Needed: a smooth flared cover for the waist column of a reception robot, two a year.

It hangs from the top face of a round plate, 240 mm across, on the column's axis; that is datum. The plate has four M4 threads on a 222 mm circle, at 45° to straight ahead. A ring bears down from above between radii 100 and 122 mm. Equipment on the plate reaches out to radius 94 mm.

Hide the deck inside, 275 to 280 mm below datum. It is 236 mm wide, and reaches 166 mm ahead and 108 mm behind.

A base cover surrounds yours. Its edge starts 246 mm below datum in front and rises 21° to the rear; reach below it everywhere. Keep within 200 mm to each side, 240 mm ahead and 185 mm behind.

It is lowered on from above, and carries only itself and knocks.

This is a large, thin shell with no load to carry, and only two are made a year. I vacuum form it in ABS over one simple form, then rout the openings.

The finished wall is 2 mm, but the sheet starts at 6 mm. What lies over the hem's outline, 0.13 m², stretches to about 0.36 m² of top and sides, which leaves 6 × 0.13 / 0.36 = 2.2 mm on average; a 2 mm sheet would leave 0.7 mm. The hot sheet is blown into a bubble before the form rises, so that the top thins along with the sides. Where the flange still comes out thicker than 2 mm, it is skimmed from above before the openings are routed.

The sides flare all the way down, from 266 mm across at the top to 372 mm wide and 402 mm deep at the hem. The slope is about 5° or more, so the shell lifts off the form. At 283 mm high, it ends 281 mm below the plate's face. That hides the deck and runs 35 mm below the base cover's edge in front.

The closed top becomes the flange. A 200 mm opening clears the equipment at radius 94 mm and leaves the whole seat of the clamping ring. 

Four 5.5 mm holes take the M4 screws with 0.75 mm of room, since a formed shell shrinks unevenly. The ring spreads the clamping force, so the screw heads don't bear on the skirt.

CAD program (build123d, mm):

```python
"""Skirt. Hangs by its top flange on the waist plate, and hides the deck, posts and cables.

The origin is on the floor, with x to the robot's left, y to its rear and z up.
The datum, the plate's top face on the column's axis, is at (0, waist_y, waist_top) = (0, -24, 620.87).
"""

import math
from bisect import bisect
from build123d import *

plate = 4.76
heavy = 6.35
chassis_z = 135  # underside
chassis_top = chassis_z + heavy
short_post = 200
long_post = 270
deck_z = chassis_top + short_post
deck_top = deck_z + plate
waist_z = deck_top + long_post
waist_top = waist_z + plate
waist_y = -24
skirt_wall = 2
skirt_top, skirt_edge, skirt_opening, skirt_hole = waist_top + skirt_wall, 6, 200, 5.5
skirt_rows = [(340, 186, -252, 150, -72, 3.9, 2.3), (450, 167, -208, 131, -56, 3.1, 2.2), (540, 150, -178, 117, -40, 2.45, 2.1),
              (skirt_top, 133, -157, 109, waist_y, 2, 2)]
carrier_circle = 222
DOWN = (Align.CENTER, Align.CENTER, Align.MAX)


def around(circle, count, start=90):
    return [(circle / 2 * math.cos(a), circle / 2 * math.sin(a)) for a in (math.radians(start + 360 * k / count) for k in range(count))]


def drill(plane, points, d, depth):
    """Holes into the piece being built, down from the plane."""
    with Locations(*(plane.location * Pos(p) for p in points)):
        Cylinder(d / 2, depth, align=DOWN, mode=Mode.SUBTRACT)


def blend(rows, h):
    """The row at height h, on a smooth curve through the rows."""
    def slope(i):
        a, b, c = rows[max(i - 1, 0)], rows[i], rows[min(i + 1, len(rows) - 1)]
        p, q = b[0] - a[0], c[0] - b[0]
        return [((v - u) * q / p + (w - v) * p / q if p and q else w - u) / (p + q) for u, v, w in zip(a, b, c)]

    k = min(max(bisect([r[0] for r in rows], h) - 1, 0), len(rows) - 2)
    span = rows[k + 1][0] - rows[k][0]
    t = (h - rows[k][0]) / span
    return [(1 + 2 * t) * (1 - t) ** 2 * a + t * (1 - t) ** 2 * span * p + t * t * (3 - 2 * t) * b + t * t * (t - 1) * span * q
            for a, b, p, q in zip(rows[k], rows[k + 1], slope(k), slope(k + 1))]


def on_rows(rows):
    """A surface through rows: its point at a height and a turn from the rear."""
    def point(turn, h):
        z, half, front, back, widest, full_front, full_back = blend(rows, h)
        c, s = -math.sin(turn), math.cos(turn)
        n, depth = (full_front, widest - front) if s < 0 else (full_back, back - widest)
        r = (abs(c) ** n + abs(s) ** n) ** (-1 / n)
        return Vector(half * c * r, widest + depth * s * r, z)
    return point


def normal(surface, turn, h):
    return (surface(turn + 1e-3, h) - surface(turn - 1e-3, h)).cross(surface(turn, h + 1e-4) - surface(turn, h - 1e-4)).normalized()


def under(surface, turn, h, depth):
    return surface(turn, h) - normal(surface, turn, h) * depth if depth else surface(turn, h)


def turns(count=32):
    return [2 * math.pi * k / count for k in range(count)]


def ring(points):
    """A smooth closed outline, in a left and a right half."""
    n = len(points) // 2
    way = lambda k: ((points[k + 1] - points[k - 1]) * 8 - (points[k + 2] - points[k - 2])) / 12
    return Wire([Edge.make_spline(half, [way(a), way(b)], parameters=list(range(n + 1)), scale=False)
                 for half, a, b in ((points[:n + 1], 0, n), (points[n:] + points[:1], n, 0))])


def lofted(surface, heights, depth=0, count=32):
    """The solid inside a surface, or depth under it, with flat ends."""
    def at_end(turn, h):
        a, b, c = (surface(t, h) for t in (0, 2, 4))
        off = lambda v: (under(surface, turn, v, depth) - a).dot((b - a).cross(c - a))
        for _ in range(6):
            h -= off(h) * 1e-4 / (off(h + 1e-4) - off(h))
        return under(surface, turn, h, depth)

    return Solid.make_loft([ring([at_end(t, h) if depth and h in (heights[0], heights[-1]) else under(surface, t, h, depth) for t in turns(count)])
                            for h in heights])


def steps(low, high, count=10, crowd=1):
    """Heights of a loft's sections, crowded toward the top if crowd is over 1."""
    return [high - (high - low) * (1 - k / (count - 1)) ** crowd for k in range(count)]


carrier_screws = around(carrier_circle, 4, 45)


def skirt_form(depth, low):
    with BuildPart() as p:
        add(lofted(on_rows(skirt_rows), steps(low, skirt_top - depth), depth))
        fillet(p.faces().sort_by(Axis.Z)[-1].edges(), skirt_edge - depth)
    return p.part


def point(place, *p):
    return [round(v, 3) for v in (place * Pos(*p) if p else place).position]


with BuildPart() as p:
    add(skirt_form(0, skirt_rows[0][0]))
    add(skirt_form(skirt_wall, skirt_rows[0][0] - 10), mode=Mode.SUBTRACT)
    top = Plane((0, waist_y, skirt_top))
    drill(top, [(0, 0)], skirt_opening, skirt_wall)
    drill(top, carrier_screws, skirt_hole, skirt_wall)

result = p.part
```
